A battery pack of about 340 kg slides lengthwise into a steel frame. Its flat base, a 10 mm aluminium plate 816 wide, rests on supports along both sides and is bolted to them. Between those supports 754 mm hang free. Design what carries the middle.

- Three cross rails of steel tube, each 40 wide, tie the frame below the pack's level. Their centres are at 0, 570 and 1,106 along the slide.
- The pack goes in from the far end and stops with its base from 32 to 1,126. It lies over the last two rails and ends 12 short of the first.
- The side supports' top lies 4 above the cross rails; the middle must match it.
- A sheet wall stands against the first rail's outer face, at -20, and cables run down behind the last one's, at 1,126.
- The pack's leading edge must not catch on a rail as it goes in.
- Up to five eighths of the weight falls on the middle.
- Two per robot, 400 a year.

The matching height settles the section: flat bar 4 thick, laid on the rails, needs no machining. S235 welds to the tubes. It is 30 wide and 1,142 long, which keeps each end 2 mm inside the outer rails' faces.

The bar is a packer and a track, and a beam only beside the first rail. Over the 530 mm gap between rails it would be overloaded if it had to carry 2.1 kN alone. It doesn't have to: the pack's own 10 mm base spans nearly all of that gap at about 8 MPa. The base's front edge stops 12 short of the first rail, and there the bar must carry it: about 0.5 kN, 16 mm from the flat of the tube, bends the 30 x 4 section to 100 MPa, and S235 yields at 235. The bar passes the load into the rails, and on the way in it guides the base's leading edge over the two that it crosses.

It has no holes, because the pack is held elsewhere. Sawing to length is the whole job.

The part in build123d (millimetres):

```python
"""Middle runner. It lies along y about its own middle, which stands at 553 along the slide; z = 0 is the top of the cross rails."""

import math
from build123d import *

STATIONS = (84, 690, 1260, 1796)
TUBE = 40
RUNNER_T = 4
RUNNER_L = STATIONS[-1] - STATIONS[1] + TUBE - 4


def outline(corners):
    """A face through corners (u, v) or (u, v, radius)."""
    points, ends, edges = [Vector(*c[:2]) for c in corners], [], []
    for k, (corner, p) in enumerate(zip(corners, points)):
        r = corner[2] if len(corner) > 2 else 0
        a, b = (points[k - 1] - p).normalized(), (points[(k + 1) % len(points)] - p).normalized()
        half = math.acos(max(-1, min(1, a.dot(b)))) / 2
        ends.append((p + a * (r / math.tan(half)), p + (a + b).normalized() * (r / math.sin(half) - r), p + b * (r / math.tan(half))) if r else (p, None, p))
    for (start, middle, end), following in zip(ends, ends[1:] + ends[:1]):
        if middle is not None:
            edges.append(Edge.make_three_point_arc(start, middle, end))
        if (following[0] - end).length > 1e-6:
            edges.append(Edge.make_line(end, following[0]))
    face = Face(Wire(edges))
    return face if face.normal_at().Z > 0 else -face


def oblong(w, h, r=0, at=(0, 0)):
    return outline([(at[0] + a * w / 2, at[1] + b * h / 2, r) for a, b in ((1, 1), (-1, 1), (-1, -1), (1, -1))])


def prism(faces, axis, a, b, mode=Mode.ADD):
    """Extrudes faces from a to b along an axis; they are drawn in y, z for X, in x, z for Y and in x, y for Z."""
    plane, way = {"X": (Plane.YZ.offset(a), (1, 0, 0)), "Y": (Plane.XZ.offset(-a), (0, 1, 0)), "Z": (Plane.XY.offset(a), (0, 0, 1))}[axis]
    faces = faces if isinstance(faces, list) else [faces]
    add([Solid.extrude(face.moved(plane.location), Vector(way) * (b - a)) for face in faces], mode=mode)


def block(x, y, z, mode=Mode.ADD, r=0):
    prism(oblong(x[1] - x[0], y[1] - y[0], r, (sum(x) / 2, sum(y) / 2)), "Z", *z, mode)


with BuildPart() as runner:
    block((-15, 15), (-RUNNER_L / 2, RUNNER_L / 2), (0, RUNNER_T))

result = runner.part
```
